This bracket carries the lift of a small robot. Datum: x left of centre, y behind the axle, z above the floor. It stands on a deck at z 49, with M3 screws from below at x ±15.5, y -17 and 13. Pivot sleeves, 7.04 mm across, enter from inside into seats from x ±21 to ±28: at y -18, z 70 on both sides and y 2, z 94 on the right. On the left that upper axis is a servo's output; its 40.5 x 20 mm case lies forward, lugs at x 11.5, screws on 48 x 10 mm. Links run outside x ±29.5. Lowered, a cross bar arrives on the line from y -40, z 87 to y -59, z 82, with 32 N. Raised, a rib 10 mm wide arrives at y -36.6, z 96 to 104, with 80 N. Each lower pivot takes 143 N. Ten a year.

Pivots, servo and both stops must keep their places relative to each other, so I make them one piece. At ten a year that means printing, in PLA for stiffness, standing on its base.

The side walls are 7 mm thick, the full length of the sleeves' seats. The seats are reamed in line after printing, because the press is only 0.04 mm. The left wall stands alone on the 6 mm base. A pivot force of 143 N, 15 mm up, bends its 38 mm length with 143 x 15 / 1685 = 1.3 MPa, low enough even across the layers.

The servo drops from above into an open cradle with 0.2 mm of play along its case, and a way behind it lets the lead go in attached. A hole through the servo's wall passes the reamer and the left sleeve. The nose ends in a flat face for the raised stop and a sloping toe for the lowered one, propped from below at 45 degrees so that it prints without support.

The part in CadQuery (millimetres):

```python
"""Tower. A box with the fixed pivots in its side walls, both stops on its nose, and an open cradle into which the servo drops with its lead; in the vehicle's coordinates."""

from math import cos, radians, sin
import cadquery as cq

INSERT_D = 4
SIDES = (1, -1)  # left, right
LEAD_IN = 0.3
LOWER_T = 5  # thickness of the deck that it stands on
LOWER_Z = 44  # underside
FLOOR_Z = LOWER_Z + LOWER_T
DECK_FRONT = -27
LINK_ANGLE = 120  # raised, from the rearward level
LIFT_RANGE = 74  # from stop to stop: 83 of lift from 8 above the floor, where the links are still 36 degrees from their dead centre
PIVOT_STEP = (20, 24)  # lower to upper pivot
LOWER_ROOT = (-18, 70)
UPPER_ROOT = (LOWER_ROOT[0] + PIVOT_STEP[0], LOWER_ROOT[1] + PIVOT_STEP[1])  # the servo's output
SEAT_D = 7
SEAT_L = 7
FLANGE_D = 10
BAR_AT = (52, 8)
BAR = (20, 9)
FORK_HALF = 28
SEAT_X = FORK_HALF - SEAT_L
BUFFER_Y = -36.6
SERVO_X = 11.5  # underside of the lugs
SERVO_CASE = (40.5, 20, 37)  # standard size
SERVO_AXIS = 10.25
SERVO_PITCH = (48, 10)
SERVO_FIT = 0.2  # along the case, in its cradle
SERVO_MID = SERVO_CASE[0] / 2 - SERVO_AXIS
SERVO_HOLES = [(SERVO_MID + a * SERVO_PITCH[0] / 2, b * SERVO_PITCH[1] / 2) for a in SIDES for b in SIDES]
SERVO_SCREWS = [(UPPER_ROOT[0] - along, UPPER_ROOT[1] + up) for along, up in SERVO_HOLES]  # the case lies ahead of its output
TOWER_REAR = 22
TOWER_BASE_T, TOWER_WALL_T, SERVO_WALL_T, TOWER_EAR = 6, 3.5, 7, 9
TOWER_HOLES = [(s * 15.5, y) for y in (-17, 13) for s in SIDES]
TOE = (39, 50)  # from and to, along the upper links: lowered, the cross bar lands on it


def block(x0, x1, y0, y1, z0, z1):
    return cq.Workplane("XY", origin=(x0, y0, z0)).box(x1 - x0, y1 - y0, z1 - z0, centered=False)


def on_upper_link(along, across, angle):
    """(y, z) of a place on the upper links, across being the way that they bow."""
    c, s = cos(radians(angle)), sin(radians(angle))
    return (UPPER_ROOT[0] + along * c + across * s, UPPER_ROOT[1] + along * s - across * c)


def pivot_seats(body, points, side):
    """Through the left (1) or right (-1) wall, with a lead-in on the inside."""
    inside = cq.Workplane(cq.Plane(origin=(side * SEAT_X, 0, 0), xDir=(0, -side, 0), normal=(-side, 0, 0)))
    return (
        body.copyWorkplane(inside)
        .pushPoints([(-side * y, z) for y, z in points])
        .cskHole(SEAT_D, SEAT_D + 2 * LEAD_IN, 90, SEAT_L)
    )


(ly, lz), (uy, uz), (length, width, _) = LOWER_ROOT, UPPER_ROOT, SERVO_CASE
base, bed, top, inner = FLOOR_Z + TOWER_BASE_T, uz - width / 2, uz + width / 2, SERVO_X - SERVO_WALL_T
front, rear = [uy - SERVO_MID + s * (length + SERVO_FIT) / 2 for s in (-1, 1)]
heel, toe = [on_upper_link(along, BAR_AT[1] - BAR[1] / 2, LINK_ANGLE + LIFT_RANGE) for along in TOE]

cradle = [(rear + 1, top), (rear, top - 1), (rear, bed), (front, bed), (front, top - 1), (front - 1, top)]
nose = [(BUFFER_Y, top), (BUFFER_Y, heel[1]), toe, (toe[0], base + DECK_FRONT - toe[0]), (DECK_FRONT, base)]
tower = (
    cq.Workplane("YZ", origin=(-SEAT_X, 0, 0))
    .polyline([(DECK_FRONT, FLOOR_Z), (TOWER_REAR, FLOOR_Z), (TOWER_REAR, top), *cradle, *nose])
    .close()
    .extrude(SEAT_X + SERVO_X)
    .cut(block(-SEAT_X, inner, DECK_FRONT + TOWER_WALL_T, TOWER_REAR - TOWER_WALL_T, base, bed))
    .cut(block(-SEAT_X, inner, rear, TOWER_REAR, bed, top))  # way of the servo's lead
    .union(block(SERVO_X, FORK_HALF, DECK_FRONT, TOWER_REAR, FLOOR_Z, base))
)

right_wall = (
    cq.Workplane("YZ", origin=(-FORK_HALF, 0, 0))
    .polyline([(DECK_FRONT, FLOOR_Z), (TOWER_REAR, FLOOR_Z), (TOWER_REAR, bed), (uy + TOWER_EAR, top), (uy - TOWER_EAR, top), (DECK_FRONT, bed)])
    .close()
    .extrude(SEAT_L)
)
left_wall = (
    cq.Workplane("YZ", origin=(SEAT_X, 0, 0))
    .polyline([(DECK_FRONT, base), (uy + TOWER_EAR, base), (ly + TOWER_EAR, lz + TOWER_EAR), (DECK_FRONT, lz + TOWER_EAR)])
    .close()
    .extrude(SEAT_L)
    .edges("|X and >Z")
    .fillet(4)
)
tower = tower.union(right_wall).union(left_wall)

# pilots for 2.9 tapping screws
pilots = cq.Workplane("YZ", origin=(inner - 2, 0, 0)).pushPoints(SERVO_SCREWS).circle(2.3 / 2).extrude(SERVO_WALL_T + 2)
# passes the reamer and the left sleeve
passage = cq.Workplane("YZ", origin=(inner, 0, 0)).center(ly, lz).circle((FLANGE_D + 1) / 2).extrude(SERVO_WALL_T)
inserts = cq.Workplane("XY", origin=(0, 0, FLOOR_Z)).pushPoints(TOWER_HOLES).circle(INSERT_D / 2).extrude(TOWER_BASE_T)
tower = tower.cut(pilots).cut(passage).cut(inserts)

tower = pivot_seats(tower, [LOWER_ROOT, UPPER_ROOT], -1)
tower = pivot_seats(tower, [LOWER_ROOT], 1)

result = tower
```
